Under the sheet hood of an outdoor robot, supports must carry a camera column or a scanner tower down to a flat aluminium plate. Heights run from that plate's top, x from the robot's centre plane, y from the support's middle. The 2 mm hood has its underside at 58, level out to x = 102, then falling at 45°. Above it lies a foot plate with M5 screws at x = 84, y = −40, 0 and 40, and a 4 mm dowel at x = 84, with y = 20 on one side of the robot and −20 on the other. One M4 hood screw enters square to the slope at x = 116, height 47, y = 21 on both sides. An antenna lead crosses at y = 0, height 22, in a grommet for a 25 mm hole. Keep x below 50 free for an air outlet. A pair carries 15 kg, centred 300 mm above the hood, at 0.5 g sideways. We need 600 a year.

One folded strip does the whole job: an upright web at x = 62, a level flange under the hood, and a lip that follows the slope. It is 3 mm 5052-H32, laser-cut, folded to 4 mm inside radius and welded to the plate along its lower edge.

The worst load on one bearer is half the weight, 74 N, plus 15 × 9.81 × 0.5 × 300/168 = 131 N. At 20.5 mm from the web's middle, 205 N bends the 106 mm long flange with 4.2 N m, or 26 MPa. The web also takes half the side force, 37 N; beside its 25 mm hole, 5.5 N m gives 45 MPa. At the weld, 37 N × 56.5 mm brings the moment to 6.3 N m, or 40 MPa. Welding softens this alloy to a yield point of about 65 MPa, at the seam and as far up as the hole, so the web holds with a least margin of 1.4. For that the seam must run the full length on both faces of the web.

The flange has three holes for clinched M5 nuts, so the foot's screws need no spanner below. The lip has two M4 nut holes, at y = ±21, although each side uses one. With them, a half turn makes the same piece fit left or right. The dowel hole is reamed after welding, when heat can no longer shift it, and together with the foot plate's, once the column or tower is aligned; reamed apart, the two dowels would not meet their holes.

CAD program (CadQuery, mm):

```python
"""Deck bearer. Stands on the upper plate and carries hood and foot plate; it fits either side. z = 0 lies 14 below that plate's top."""

from math import radians, sqrt, tan
import cadquery as cq

BACK = (0, 1, 0)
SIDES = (1, -1)
MITRE = tan(radians(22.5))
CLINCH_HOLE = {3: 4.2, 4: 5.4, 5: 6.4, 6: 8.7}
PIN_SLIDE = 4.02
FOAM_GAP = 4
HARNESS_HOLE = 25
WALL, WALL_R = 3, 4
RIM_T = 6
THIN = 2
DECK_X = 177
DECK_H = 74
TOP_X = DECK_X - DECK_H
PLATE_T = 4
PLATE_Z = RIM_T + FOAM_GAP
FOOT_PIN_Y = 20
BEARER_X, BEARER_Y, BEARER_L = 62, 173, 106
FOOT_X, FOOT_PITCH, SIDE_SCREW_Y, SIDE_SCREW_Z = 84, 40, 194, 61

top = DECK_H - THIN
knee = TOP_X - THIN * MITRE
foot = PLATE_Z + PLATE_T
slant = WALL / sqrt(2)

section = [(knee + 21, top - 21), (knee, top), (BEARER_X, top), (BEARER_X, foot)]
inside = [
    (BEARER_X + WALL, foot),
    (BEARER_X + WALL, top - WALL),
    (knee - WALL * MITRE, top - WALL),
    (knee + 21 - slant, top - 21 - slant),
]

top_face = cq.Workplane("XY", origin=(FOOT_X, 0, top))
lead_face = cq.Workplane("ZY", origin=(BEARER_X, 0, 36))
# The deck's side facet, and the bearer's face under it
slope_face = cq.Workplane(
    cq.Plane((DECK_X - SIDE_SCREW_Z, 0, SIDE_SCREW_Z), BACK, (1, 0, 1))
).workplane(offset=-THIN)

bearer = (
    cq.Workplane("XZ")
    .polyline(section + inside)
    .close()
    .extrude(BEARER_L / 2, both=True)
)

# Bends: inner radius, then outer
bearer = (
    bearer.edges("|Y")
    .filter(lambda e: abs(e.Center().z - (top - WALL)) < 0.01)
    .fillet(WALL_R)
)
bearer = (
    bearer.edges("|Y")
    .filter(lambda e: abs(e.Center().z - top) < 0.01)
    .fillet(WALL_R + WALL)
)

bearer = (
    bearer.copyWorkplane(top_face)
    .pushPoints([(0, k * FOOT_PITCH) for k in (-1, 0, 1)])
    .hole(CLINCH_HOLE[5], WALL)
    .copyWorkplane(slope_face)
    .pushPoints([(s * (SIDE_SCREW_Y - BEARER_Y), 0) for s in SIDES])
    .hole(CLINCH_HOLE[4], WALL)
    .copyWorkplane(lead_face)
    .pushPoints([(0, 0)])
    .hole(HARNESS_HOLE, WALL)
    .copyWorkplane(top_face)
    .pushPoints([(0, FOOT_PIN_Y)])
    .hole(PIN_SLIDE, WALL)
)

result = bearer
```
